Under the base plate of a tomato cutter, a small aluminium clamp lever swings about a 6 mm shoulder screw, and a torsion spring of 15.5 mm inner and 20.5 mm outer diameter shuts it. One part has to be the lever's bearing, keep the spring in place and pass the pull of the screw's nut to the plate. From the plate's underside downward, the lever lies at 0.1 to 4 mm with a 10 mm bore, the spring at 4.2 to 14.8, and the nut may sit up to 18 mm down. The bearing carries at most 45 N over a 20 degree swing at every cut, wet with sap and never oiled; 60 are needed a year.

The nut's pull must go past the lever, or the clamp would stick. So the bush stands against the plate itself, and its journal is 4.1 mm long for a lever of 3.9, which leaves 0.2 mm of end play. At 9.94 mm across it runs in the lever's 10 mm bore with a pressure of 45 / (9.94 x 3.9) = 1.2 MPa.

Below the journal it steps out to 13.5 mm. The step carries the lever, and the length below it is the spring's mandrel, with 1 mm of room all round, because a torsion spring narrows as it winds up. A 21 mm flange, 1.5 thick, keeps the coils from dropping off and gives the nut its seat. The 6.05 mm bore fits the screw's shoulder.

The bush is of unfilled PEEK. Free-cutting brass doesn't rust either, but the lever and the plate are aluminium, and in wet, acid sap brass makes aluminium corrode where the two touch. The lever's bore would pit, and the oxide would fill the 0.06 mm of play until the clamp sticks. PEEK doesn't corrode the aluminium, hardly swells in the wet, and bears 1.2 MPa without oil. The nut only sets the spring washer under the screw's head and isn't pulled tight, so the plastic can pass its pull on to the plate. All diameters are turned from bar; only the bore's far end needs a second look for burrs.

CAD program (build123d, mm):

```python
"""Clamp bush, of unfilled PEEK. The clamp's pivot, and the mandrel of its spring. z points up, and the plate's underside lies at z = -8."""

import math
from build123d import *

PLATE_TOP = 2
CUTTER_T = 10
CLAMP_LOW = -12
CLAMP_HUB = 10
COIL_WIRE = 2.5
COIL_R = 9
BUSH_LOW = -24.5
ADD = Mode.ADD


def outline(points, plane=Plane.XY):
    """A face through the corners (u, v) or (u, v, radius)."""
    edges, corners = [], [Vector(p[0], p[1]) for p in points]
    ends = []
    for k, (point, here) in enumerate(zip(points, corners)):
        back, on = (corners[k - 1] - here).normalized(), (corners[(k + 1) % len(points)] - here).normalized()
        r, half = point[2] if len(point) > 2 else 0, math.radians(back.get_angle(on)) / 2
        reach = r / math.tan(half) if r else 0
        ends.append((here + back * reach, here + on * reach))
        if r:
            edges.append(Edge.make_three_point_arc(ends[-1][0], here + (back + on).normalized() * (r / math.sin(half) - r), ends[-1][1]))
    edges += [Edge.make_line(a[1], b[0]) for a, b in zip(ends, ends[1:] + ends[:1]) if (a[1] - b[0]).length > 1e-6]
    return plane * Face(Wire(edges))


def spin(points, at=Location(), mode=ADD):
    """Revolves a section (radius, height) about the z axis of a place."""
    revolve(at * outline(points, Plane.XZ), axis=Axis(at.position, at.z_axis.direction), mode=mode)


PLATE_LOW = PLATE_TOP - CUTTER_T

r, shoulder, mandrel = CLAMP_HUB / 2 - 0.03, CLAMP_LOW - 0.1, COIL_R - COIL_WIRE / 2 - 1
with BuildPart() as bush:
    spin([(3.025, PLATE_LOW), (r - 0.3, PLATE_LOW), (r, PLATE_LOW - 0.3), (r, shoulder), (mandrel, shoulder), (mandrel, BUSH_LOW + 1.5), (COIL_R + 1.5, BUSH_LOW + 1.5), (COIL_R + 1.5, BUSH_LOW), (3.025, BUSH_LOW)])

result = bush.part
```
